Between two parallel frame beams of a field robot sit a hydraulic valve bank of 32 kg and a battery of 18 kg, and they need a carrier. The beams are 80 mm wide, 800 mm apart between centres, and their flat tops are the datum; each has two M8 threads, 200 mm ahead of and behind the carrier's middle. The valve bank has two M6 fixing holes 346 mm apart, on a line 150 mm behind the middle; the battery's are 296 mm apart, 140 mm ahead of it. Both should sit low, but nothing may hang more than 160 mm below the datum. Oil drips, rain and shaking are normal. Two a year.

One piece of 3 mm S235, laser-cut and folded, does the whole job. Its flanges lie on the beams, its walls go down between them, and the floor is 120 mm below the datum. It is 710 mm wide outside, in a gap of 720 mm, so it drops in without fitting work. Four 9 mm holes take the M8 screws, and four of 6.6 mm the two units.

The floor alone would be too soft. With 490 N spread over a 710 mm span, hinged at the walls, a flat sheet 500 mm deep would sag by about 10 mm. A lip of 22 mm, folded down along the front and rear edges, brings that to 0.4 mm. The lips point down, so hoses and hands pass freely over the edge and water runs off. They stop short of the wall folds, so the bends don't meet in a corner. The lowest edge is 142 mm below the datum.

CAD program (FreeCAD, mm):

```python
"""Tray."""

import math

import FreeCAD as App
import Part
from FreeCAD import Vector

Z = Vector(0, 0, 1)
XZ = App.Placement(Vector(0, 0, 0), App.Rotation(Vector(1, 0, 0), 90))
YZ = App.Placement(Vector(0, 0, 0), App.Rotation(Vector(1, 1, 1), 120))
HALF_TURN = App.Placement(Vector(0, 0, 0), App.Rotation(Vector(0, 0, 1), 180))


class Size:
    def __init__(self, l, w, h):
        self.l, self.w, self.h = l, w, h


CLEAR = {3: 3.4, 4: 4.5, 5: 5.5, 6: 6.6, 8: 9, 10: 11, 12: 13.5, 14: 15.5, 16: 17.5}
LONG_X = 400
LONG_W = 80
TRAY = Size(710, 500, 120)
TRAY_T = 3
TRAY_BOLTS, TRAY_LIP = (-200, 200), 22
UNIT_EAR = 16
VALVES, VALVES_AT, BATTERY, BATTERY_AT = Size(330, 120, 150), (0, -150), Size(280, 175, 190), (0, 140)


def both(size):
    return -size / 2, size / 2


def outline(points):
    """A face through corners (x, y, radius)."""
    corners = [Vector(x, y, 0) for x, y, radius in points]
    starts, ends, arcs = [], [], []
    for k, p in enumerate(corners):
        radius = points[k][2]
        a = (p - corners[k - 1]).normalize()
        b = (corners[(k + 1) % len(corners)] - p).normalize()
        if radius:
            turn = a.getAngle(b)
            setback = radius * math.tan(turn / 2)
            start, end = p - a * setback, p + b * setback
            middle = p + (b - a).normalize() * (radius / math.cos(turn / 2) - radius)
            arcs.append(Part.Arc(start, middle, end).toShape())
        else:
            start = end = p
            arcs.append(None)
        starts.append(start)
        ends.append(end)
    edges = []
    for k, arc in enumerate(arcs):
        if arc:
            edges.append(arc)
        edges.append(Part.LineSegment(ends[k], starts[(k + 1) % len(starts)]).toShape())
    return Part.Face(Part.Wire(edges))


def moved_out(points, by):
    """The corners of a line that runs beside the given one, on its left."""
    corners, out = [Vector(x, y, 0) for x, y in points], []
    for k, p in enumerate(corners):
        a = (p - corners[k - 1] if k else corners[1] - p).normalize()
        b = (corners[k + 1] - p).normalize() if k < len(corners) - 1 else a
        q = p + Z.cross(a + b) * (by / (1 + a.dot(b)))
        out.append((q.x, q.y, Z.dot(a.cross(b))))
    return out


def folded(points, t, r):
    """The section of a bent sheet: one face runs through the points, the other t to their left. r is the inner radius."""
    def rounded(line, outer):
        return [(x, y, 0 if abs(turn) < 1e-6 else r + t * (turn * outer > 0)) for x, y, turn in line]

    face, back = moved_out(points, 0), moved_out(points, t)
    return outline(rounded(face, 1) + rounded(back, -1)[::-1])


def extruded(face, amount, plane):
    """The face drawn in XY, extruded by the amount each way and set on the plane."""
    return face.translated(Z * -amount).extrude(Z * (2 * amount)).transformed(plane.toMatrix())


def through(d, points):
    return [Part.makeCylinder(d / 2, 500, Vector(x, y, 250), Vector(0, 0, -1)) for x, y in points]


half, rim = TRAY.l / 2, LONG_X + LONG_W / 2
tray = extruded(folded([(-rim, 0), (-half, 0), (-half, -TRAY.h), (half, -TRAY.h), (half, 0), (rim, 0)], TRAY_T, TRAY_T), TRAY.w / 2, XZ)
edge = TRAY.w / 2 + 2 * TRAY_T
lip = folded([(TRAY.w / 2, -TRAY.h), (edge, -TRAY.h), (edge, -TRAY.h - TRAY_LIP)], TRAY_T, TRAY_T)
tray = tray.multiFuse([extruded(lip, half - 3 * TRAY_T, plane) for plane in (YZ, HALF_TURN * YZ)]).removeSplitter()
holes = through(CLEAR[8], [(x, y) for x in both(2 * LONG_X) for y in TRAY_BOLTS])
holes += through(CLEAR[6], [(at[0] + x, at[1]) for size, at in ((VALVES, VALVES_AT), (BATTERY, BATTERY_AT)) for x in both(size.l + UNIT_EAR)])
tray = tray.cut(holes)

result = tray
Part.show(result)
```
